Swinging a display figure's arm forward turns a metal stem in a brass hub. Two brake rings, one at each end of the hub, must hold the arm where it is left.

- The stem's journal is 19.9 mm in diameter and 35.4 mm long, from a collar 30 mm across to a step.
- The hub is 32 mm long and 34 mm across, with a 20 mm bore whose edges have 0.5 mm chamfers.
- Beyond the second ring, a 30 mm steel washer turns with the stem. Springs press it with 1,520 N. It must not reach the step until the rings have lost 0.5 mm in all.
- The second ring sits in a 31 mm bore.
- The pair must hold 5.3 N m or more, dry, at any angle, for months.
- Four per figure, twelve a year.

The stack length decides the thickness. The hub takes 32 of the journal's 35.4 mm, so the rings must total more than 3.4 mm. At 2 mm each they total 4.0, and 0.6 mm can wear away before the washer lands on the step.

The outside is 30 mm, equal to the collar and washer, and clears the 31 mm bore. The bore is 20.2 mm, so the ring turns freely on the journal and is still centred by it.

Contact runs from the hub's chamfer at 10.5 mm radius out to 15, an effective 12.9 mm. With a friction of 0.3, two rings hold 2 x 0.3 x 1,520 N x 12.9 mm, nearly 12 N m, about twice the need.

Phenolic fibre laminate works dry and resists creep at this 4 MPa. The flat ring is cut from sheet.

The part in OpenSCAD (millimetres):

```openscad
// Shoulder friction ring.

$fn = 96;

eye = 15;
journal = 20;
brake_t = 2;
stem_play = 0.1;
eps = 0.01;

module plain_ring(bore, outside, high) {
    difference() {
        cylinder(d = outside, h = high);
        translate([0, 0, -eps])
            cylinder(d = bore, h = high + 2 * eps);
    }
}

plain_ring(journal + 2 * stem_play, 2 * eye, brake_t);
```
